We build a frameless motor around the end of a ball screw, and need the piece that joins its rotor to the screw without backlash. Positions run backward from the rear face of the screw's thrust bearing.

The screw's journal is 17 mm, with a 5 × 5 × 16 key that stands 2 mm proud. The rotor is a ring, 41 mm outside, 26 mm bore and 48 mm long, and must sit from 15 to 63 mm. Behind it an M17 lock nut, tightened to 25 N m, presses everything forward against the bearing's inner ring. That ring is 20 mm in the bore and about 28 mm outside; nothing else of the bearing may be touched. A fixed ring with a 35 mm bore surrounds the first 7 mm. Peak torque is 7.2 N m at up to 3,000 rpm. Yearly need: 360.

A hollow sleeve, 63 mm long, fills the space between lock nut and bearing, so the nut clamps it and the key has no play to take up. The clamping force is about 25 / (0.2 × 0.017) = 7.4 kN, which puts 25 MPa on the sleeve's section. C45 takes that easily; the sleeve is turned from it and blackened.

The rotor is bonded on a 25.96 mm seat, 48 mm long. At peak torque the bond sees only 0.14 MPa. A 32 mm collar stops the rotor 15 mm from the bearing and clears the fixed ring by 1.5 mm. Its front is chamfered to a 27 mm nose, which touches the inner ring alone.

Seat and bore are turned in one chucking, so the rotor runs true in its air gap. The keyway, 2.3 mm deep, is broached right through and leaves 2.2 mm of wall over its middle and 1.9 mm at its corners. If the clamping ever slipped, the key would carry the peak at about 38 MPa.

The part in build123d (millimetres):

```python
"""Rotor shaft. Hollow and keyed; the lock nut clamps it and the thrust bearing against the screw's collar, so that it has no backlash.
z = 0 is the end at the lock nut; z runs forward, to the thrust bearing's rear face at 63"""

import math
from build123d import *

FIT = 0.04  # clearance of pilots and running fits, off the shaft
LEAD = 0.5  # lead-in chamfer
YOKE_H = 50  # from the joint behind the motor, where the *_Z stations start, to the motor's rear cap
CAP_Z = YOKE_H
CAP_L = 34
HOUSING_Z = CAP_Z + CAP_L
HOUSING_L = 99
COLLAR_Z = HOUSING_Z + HOUSING_L
COLLAR_SPIGOT = 12
STACK_L = 48
STATOR_Z = 115
ROTOR_BORE = 26
SLEEVE_BORE, SLEEVE_COLLAR_D, SLEEVE_NOSE_D = 17, 32, 27
KEY_W = 5
KEYWAY_RISE = 2.3
CLAMP_T = 7
CLAMP_Z = COLLAR_Z - COLLAR_SPIGOT
THRUST_Z = CLAMP_Z + CLAMP_T
SLEEVE_L = THRUST_Z - STATOR_Z


def contour(corners):
    """Corners (diameter, z) or (diameter, z, chamfer) of a turned section, as points with the chamfers cut."""
    points = []
    for before, here, after in zip(corners[-1:] + corners, corners, corners[1:] + corners[:1]):
        for other in (before, after) if len(here) == 3 else (here,):
            step = here[2] / math.hypot((other[0] - here[0]) / 2, other[1] - here[1]) if other is not here else 0
            points.append((here[0] + (other[0] - here[0]) * step, here[1] + (other[1] - here[1]) * step))
    return points


def section(corners):
    """The half section of a turned piece, ready to revolve about z."""
    with BuildSketch(Plane.XZ) as sketch:
        Polygon(*[(d / 2, z) for d, z in contour(corners)], align=None)
    return sketch.sketch


def keyway(angle, width, radius, length):
    """What a broach takes from the wall of a bore."""
    return Rot(0, 0, angle) * Solid.make_box(radius, width, length, Plane(origin=(0, -width / 2, 0)))


SLEEVE_OUTSIDE = [(ROTOR_BORE - FIT, 0, LEAD), (ROTOR_BORE - FIT, STACK_L), (SLEEVE_COLLAR_D, STACK_L), (SLEEVE_COLLAR_D, SLEEVE_L, (SLEEVE_COLLAR_D - SLEEVE_NOSE_D) / 2)]
SLEEVE_INSIDE = [(SLEEVE_BORE, SLEEVE_L, 0.3), (SLEEVE_BORE, 0, 0.3)]

with BuildPart() as shaft:
    revolve(section(SLEEVE_OUTSIDE + SLEEVE_INSIDE))
    add(keyway(0, KEY_W, SLEEVE_BORE / 2 + KEYWAY_RISE, SLEEVE_L), mode=Mode.SUBTRACT)

result = shaft.part
```
